A painted steel tube, 320 mm square with 12 mm corner radii, slides 1.2 m up and down through a collar on a blasting robot, and this seal must scrape off the grit before it reaches the rollers above. It lies under the collar's floor, a plate that reaches 247 mm from the tube's axis, with an opening 162 mm from the axis and five M6 threads along each side, 194 mm from the axis and 70 mm apart. A steel frame in two halves, parted on one diagonal and open to 163 mm from the axis, clamps it from below; the seal wears and must be changed with the tube in place, and each of the 20 machines built a year has one complete seal.

To come off around a tube that stays put, the seal has to open. I make it as two halves, parted on the diagonal that the clamp frame does not use, so the frame bridges both joints. The halves butt without a gap.

The material is 5 mm NBR sheet, cut flat. The opening is cut to the tube that it serves, 0.4 mm inside the lowest points of its sides and corners, so the edge presses all round. Frame and floor support the rubber to within about 3 mm of a tube of exact size. That short free lip scrapes and does not fold over when the tube reverses.

An opening cut 0.4 mm inside a true 320 mm square does not close on every tube. A cold-formed tube of this size may be 1.9 mm too narrow (0.6%), about 1 mm a side, and its sides may bow in by 2.6 mm (0.8%). The first alone leaves a gap of 0.6 mm, the second one of 2.2 mm, both together one of 3.1 mm, and grit gets through. So the tube's four sides, level with the screws, and its corners, whose radius varies too, are gauged over the 1.2 m that pass the seal, and the program draws the opening from the lowest readings. Those below are of a tube of exact size; each machine's own are entered before its rubber is cut. Between readings 70 mm apart the cut is straight and misses a side bowed by 2.6 mm by up to 0.15 mm, which leaves 0.25 mm of press. The two halves then differ, so each is marked on its underside with its machine and its place. Spare seals for that machine are cut to the same outline. Where a side lies 3.5 mm low, the free lip is 6.5 mm long instead of 3, and it must be tried on that tube whether it folds over when the tube reverses.

The band is 48 mm wide, which leaves 14 mm of rubber outside the screws' centreline. Each half has ten 6.6 mm holes for the M6 screws. The outer corners are cut off by 12 mm.

The part in FreeCAD (millimetres):

```python
"""Upper wiper."""

import math

import FreeCAD as App
import Part
from FreeCAD import Vector

CLEAR = {3: 3.4, 4: 4.5, 5: 5.5, 6: 6.6, 8: 9, 10: 11, 12: 13.5}
OUTER = 360
OUTER_T = 8
MIDDLE = 320
INNER = 210
STAGE_T = 6
STAGE_R = 12
COLLARS = {"Upper": (247, 33, 85, 50, MIDDLE, OUTER - 2 * OUTER_T, 5), "Lower": (197, 35, 80, 60, INNER, MIDDLE - 2 * STAGE_T, 4)}
WIPER_T = 5
WIPER_W = 48
WIPER_PRESS = 0.4
# Gauge readings of the machine's own tube, entered before the rubber is cut; these are of a tube of exact size.
# They start with the side on +x and run counterclockwise, seen from above; for the other half, the last two sides and corners go first.
GAUGE_AT = (-140, -70, 0, 70, 140)  # along each side, level with the screws
TUBE_LOW = [[0, 0, 0, 0, 0], [0, 0, 0, 0, 0], [0, 0, 0, 0, 0], [0, 0, 0, 0, 0]]  # how far each side lies under MIDDLE / 2, at its lowest
TUBE_R = [STAGE_R, STAGE_R, STAGE_R, STAGE_R]  # largest radius of the corner after each side


def quarters(points):
    """The points, repeated on all four sides."""
    return [p for x, y in points for p in ((x, y), (-y, x), (-x, -y), (y, -x))]


def outline(*corners):
    """A polygon; a corner with a third number is rounded to that radius."""
    points = [Vector(c[0], c[1], 0) for c in corners]
    edges = []
    ends = []  # where the outline enters and leaves each corner
    arcs = []
    for i, corner in enumerate(corners):
        p = points[i]
        if len(corner) > 2:
            radius = corner[2]
            back = (points[i - 1] - p).normalize()
            ahead = (points[(i + 1) % len(points)] - p).normalize()
            half_angle = back.getAngle(ahead) / 2
            reach = radius / math.tan(half_angle)
            middle = p + (back + ahead).normalize() * (radius / math.sin(half_angle) - radius)
            start, end = p + back * reach, p + ahead * reach
            ends.append((start, end))
            arcs.append(Part.Arc(start, middle, end).toShape())
        else:
            ends.append((p, p))
            arcs.append(None)
    for i, arc in enumerate(arcs):
        if arc:
            edges.append(arc)
        edges.append(Part.LineSegment(ends[i][1], ends[(i + 1) % len(ends)][0]).toShape())
    return Part.Face(Part.Wire(edges))


def tube_outline(half, gap):
    """The gauged tube, with so much gap all round."""
    corners = []
    for turn in range(4):
        low, following = TUBE_LOW[turn], TUBE_LOW[(turn + 1) % 4]
        corners += [quarters([(half + gap - depth, y)])[turn] for depth, y in zip(low, GAUGE_AT)]
        corners.append((*quarters([(half + gap - low[-1], half + gap - following[0])])[turn], TUBE_R[turn] + gap))
    return outline(*corners)


def octagon(half, cut):
    return outline(*[p for turn in range(4) for p in (quarters([(half, cut - half)])[turn], quarters([(half, half - cut)])[turn])])


def wiper_screws(which):
    stage, _, count = COLLARS[which][4:]
    reach = stage / 2 + WIPER_W - 14
    return quarters([(reach, (stage - 40) * (k / (count - 1) - 0.5)) for k in range(count)])


which = "Upper"
thickness = WIPER_T
gap = -WIPER_PRESS
joint = 0

stage = COLLARS[which][4]
frame = octagon(stage / 2 + WIPER_W, 12).extrude(Vector(0, 0, thickness))
tube = tube_outline(stage / 2, gap).extrude(Vector(0, 0, thickness + 2))
tube.translate(Vector(0, 0, -1))
screws = [Part.makeCylinder(CLEAR[6] / 2, thickness + 2, Vector(x, y, -1)) for x, y in wiper_screws(which)]
frame = frame.cut([tube] + screws)

# the half towards +x and +y
side = Part.makeBox(OUTER, 2 * OUTER, thickness + 2, Vector(joint / 2, -OUTER, -1))
side.rotate(Vector(0, 0, 0), Vector(0, 0, 1), 45)
frame = frame.common(side).removeSplitter()

result = frame
Part.show(result)
```
